- Front and both sides of an open-topped box that holds a 9 kg load on a vehicle. People reach in from above.
- Datum: middle of the box's lower rear edge; x forward, y left, z up; mm.
- Outside of the box: x to 325, y ±170, top at z 222.
- Floor pan inside it: x 1 to 324, y ±169, with 18 high lips.
- Rear wall: wraps round outside the sides as far as x 42. Its hood covers the top back to front as far as x 34, with its underside at z 225.3.
- Two leads enter through the front in grommets for 20 mm holes, at y 4 and 105, z 56.
- The customer may add three more leads later, one up to 36 mm and two up to 22 mm, without drilling.
- The load is strapped to the floor, so the wall takes only knocks and hands.
- Outdoors, dry. One a year.

Hands rest on the top edge, so it shouldn't stand up as raw sheet. I turn it inward as a 12 mm rim on all three sides. The rim also stiffens the long, thin walls where they are weakest. On the sides it stops at x 34, since the rear wall's hood and wrap shield the last 4 mm of each side, whose edge lies at z 217, 5 mm below the top, and slits at the front corners let the three rims fold separately.

Since the floor carries the load, 1 mm DC01 is enough. It bends cleanly to a 2 mm radius and takes spot welds. Front and sides are one laser-cut blank with two upright bends, so the front corners have no seam. The sides start at x 30 and run 12 mm under the rear wall's wrap, which gives a flat lap to join.

Two 20 mm holes take the grommets. Three knockouts, one of 42 mm and two of 28 mm, are cut nearly round and held by two bridges each, to be pushed out when a lead is added. In holes of 36 and 22 mm the largest leads would rub on the cut sheet; the extra 6 mm leaves 3 mm all round for a grommet or edging. The two on the right sit at z 90, because one of the leads runs on to the right along the inside of the front at z 56 and would lie across them there.

The bridges are 2 mm wide, at the left and right of each knockout. Gaps of 30° between the slots would leave 9.5 mm on the large one and 5.8 mm on the small ones, and at a shear strength of 250 MPa it would take about 4.7 and 2.9 kN to push them straight out. Even 2 mm bridges take 1 kN that way, but a tap on the top or bottom edge tips the piece and only has to twist them: about 0.42 N m for the pair, which is 21 N at the edge of the large piece and 33 N at that of a small one. A hand or a knock can press that hard too, so a piece may tip before its hole is wanted; a blanking plug then closes it. The stubs are filed off before a grommet or plug goes in.

The part in CadQuery (millimetres):

```python
"""Payload box wall."""

import math

import cadquery as cq

SIDES = (-1, 1)  # right, left
BOX_L = 325
BOX_W = 340
BOX_H = 222
BOX_T = 1
BOX_R = 2
BOX_LAP = 42
BOX_HOOD, BOX_RIM, BOX_RELIEF = 34, 12, 5
GROMMET_D = 20
PAYLOAD_PORTS = [(4, 56), (105, 56)]
KNOCKOUTS = [((-80, 90), 42), ((-36, 90), 28), ((62, 56), 28)]  # the holes they leave
KNOCKOUT_SLOT, KNOCKOUT_BRIDGE = 1.2, 2  # widths

y, shoulder = BOX_W / 2, BOX_H - BOX_RELIEF


def box_wall(height=BOX_H):
    start = BOX_LAP - 12
    return (
        cq.Workplane("XY", origin=(start, 0, 0))
        .box(BOX_L - start, BOX_W, height, centered=(False, True, False))
        .edges("|Z and >X")
        .fillet(BOX_R + BOX_T)
        .faces("|Z or <X")
        .shell(-BOX_T)
    )


def rim_section(plane, edge, s):
    """The section of a rim that rises at the edge and turns inward, against the side s."""
    bend = BOX_R + BOX_T
    return (
        plane.moveTo(edge, shoulder)
        .lineTo(edge, BOX_H - bend)
        .tangentArcPoint((edge - s * bend, BOX_H), relative=False)
        .lineTo(edge - s * BOX_RIM, BOX_H)
        .lineTo(edge - s * BOX_RIM, BOX_H - BOX_T)
        .lineTo(edge - s * bend, BOX_H - BOX_T)
        .tangentArcPoint((edge - s * BOX_T, BOX_H - bend), relative=False)
        .lineTo(edge - s * BOX_T, shoulder)
        .close()
    )


def arc_slot(plane, at, middle, start, sweep, width):
    """A round-ended slot along an arc; middle is the diameter of its middle line, angles are in degrees."""

    def point(r, angle):
        a = math.radians(angle)
        return (at[0] + r * math.cos(a), at[1] + r * math.sin(a))

    inner, outer = (middle - width) / 2, (middle + width) / 2
    half_way, end = start + sweep / 2, start + sweep
    return (
        plane.moveTo(*point(outer, start))
        .threePointArc(point(outer, half_way), point(outer, end))
        .tangentArcPoint(point(inner, end), relative=False)
        .threePointArc(point(inner, half_way), point(inner, start))
        .tangentArcPoint(point(outer, start), relative=False)
        .close()
    )


part = box_wall(shoulder)
part = part.union(rim_section(cq.Workplane("XZ"), BOX_L, 1).extrude(y - BOX_RELIEF, both=True))
for s in SIDES:  # the rim turns inward, mitred at the corners
    side = cq.Workplane("YZ", origin=(BOX_HOOD, 0, 0))
    part = part.union(rim_section(side, s * y, s).extrude(BOX_L - BOX_RELIEF - BOX_HOOD))
for s in SIDES:
    mitre = (
        cq.Workplane("XY")
        .box(17, 1.5, 4 * BOX_T)
        .rotate((0, 0, 0), (0, 0, 1), 45 * s)
        .translate((BOX_L - 10, s * (y - 10), BOX_H))
    )
    part = part.cut(mitre)

front = cq.Workplane("YZ", origin=(BOX_L, 0, 0))
for at, d in KNOCKOUTS:  # knockouts, each left on two bridges
    middle = d - KNOCKOUT_SLOT  # diameter of the slots' middle line
    half = 57.3 * (KNOCKOUT_SLOT + KNOCKOUT_BRIDGE) / middle  # degrees from a bridge's middle to the slot's end
    for start in (half, 180 + half):
        front = arc_slot(front, at, middle, start, 180 - 2 * half, KNOCKOUT_SLOT)
part = part.cut(front.extrude(-BOX_T))

ports = cq.Workplane("YZ").pushPoints(PAYLOAD_PORTS).circle(GROMMET_D / 2).extrude(2 * BOX_L)
result = part.cut(ports)
```
